Please design the panel that closes the counter below the hatch, where users stand. It hides the hatch drive and takes knocks from knees and shoes. We need 20 a year.

Datum: x = 0 at the panel's middle, y = 0 at the front face of the flat panels beside it, z = 0 at the floor.

- Two upright steel flanges carry it. Their faces lie at y = 2 and run from x = ±212 to ±252; the outer halves, from ±232 on, carry the flat panels. Each has M4 threads at x = ±222, z = 60, 420 and 780.
- The flat panels beside it end at x = ±233.
- A worktop apron lies above, its underside at z = 873. Its front edge is an arc through (±232, 0) and (0, -100). The panel should follow that curve and stay under it.
- Leave a gap for the mop at the floor.

The room is dry, but the counter is wiped down daily.

The panel has to follow a curved worktop and still sit flat on two straight flanges. One 2 mm DC01 sheet does both: laser-cut, rolled to an inside radius of 275 mm through 96°, then bent 48° at each side into a flat tab. No seam faces the user, and the curve stiffens the sheet against knees.

The front of the bow stands at y = -96, so the apron overhangs it by about 4 mm in the middle and more toward the sides. The tabs are 2 mm thick on flanges at y = 2, which brings them flush with the flat panels. Their bends start just past the flanges' inner edges, so the tabs lie flat. They end at x = ±231, 2 mm from the neighbours.

The sheet runs from z = 12, for the mop, to 872, 1 mm under the apron. Six 4.5 mm holes take the M4 screws. Cut edges are broken before powder coating, which would otherwise be thin there.

The part in CadQuery (millimetres):

```python
"""Bowed front. Its middle lies at x = -72 here, not at x = 0 as in the brief; y and z are the brief's."""

import math
import cadquery as cq

CLEARANCE = {2.5: 2.9, 3: 3.4, 4: 4.5, 5: 5.5, 6: 6.6, 8: 9, 10: 11}

SHEET_T = 2
COUNTER_H = 875
HATCH = (-72, 200, 843)
HATCH_W = 464
PANEL_GAP = 2
PANEL_HOLE_X = 10
PANEL_HOLES_Z = (60, 420, 780)
KICK = 12
HATCH_X = (HATCH[0] - HATCH_W / 2, HATCH[0] + HATCH_W / 2)
BOW_ANGLE, BOW_RADIUS, BOW_TAB = 48, 275, 22
SCREW_D, SCREW_LENGTH = 4, 8


def on_arc(centre, radius, angle):
    """The point of an arc at an angle from +y, clockwise."""
    return (centre[0] + radius * math.sin(angle), centre[1] + radius * math.cos(angle))


left, right = HATCH_X
angle = math.radians(BOW_ANGLE)
apex = (HATCH_W / 2 - BOW_TAB) * math.tan(angle)

# Centres of the bends at the tabs and of the bow
setback = SHEET_T * math.tan(angle / 2)
bend_left = (left + BOW_TAB - setback, -SHEET_T)
bend_right = (right - BOW_TAB + setback, -SHEET_T)
bow = (HATCH[0], (BOW_RADIUS + SHEET_T) / math.cos(angle) - apex)

inner, outer = SHEET_T, 2 * SHEET_T  # radii of the bends
front, back = BOW_RADIUS + SHEET_T, BOW_RADIUS  # radii of the bow

panel = (
    cq.Workplane("XY", origin=(0, 0, KICK))
    # front face, from left to right
    .moveTo(left + PANEL_GAP / 2, 0)
    .lineTo(*on_arc(bend_left, inner, 0))
    .threePointArc(on_arc(bend_left, inner, angle / 2), on_arc(bend_left, inner, angle))
    .lineTo(*on_arc(bow, -front, angle))
    .threePointArc(on_arc(bow, -front, 0), on_arc(bow, -front, -angle))
    .lineTo(*on_arc(bend_right, inner, -angle))
    .threePointArc(on_arc(bend_right, inner, -angle / 2), on_arc(bend_right, inner, 0))
    .lineTo(right - PANEL_GAP / 2, 0)
    # back face, from right to left
    .lineTo(right - PANEL_GAP / 2, SHEET_T)
    .lineTo(*on_arc(bend_right, outer, 0))
    .threePointArc(on_arc(bend_right, outer, -angle / 2), on_arc(bend_right, outer, -angle))
    .lineTo(*on_arc(bow, -back, -angle))
    .threePointArc(on_arc(bow, -back, 0), on_arc(bow, -back, angle))
    .lineTo(*on_arc(bend_left, outer, angle))
    .threePointArc(on_arc(bend_left, outer, angle / 2), on_arc(bend_left, outer, 0))
    .lineTo(left + PANEL_GAP / 2, SHEET_T)
    .close()
    .extrude(COUNTER_H - SHEET_T - KICK - 1)
)

# Clearance holes for the screws to the bulkheads
holes = (
    cq.Workplane("XZ")
    .pushPoints([(x, z) for x in (left + PANEL_HOLE_X, right - PANEL_HOLE_X) for z in PANEL_HOLES_Z])
    .circle(CLEARANCE[SCREW_D] / 2)
    .extrude(-SCREW_LENGTH)
)

result = panel.cut(holes)
```
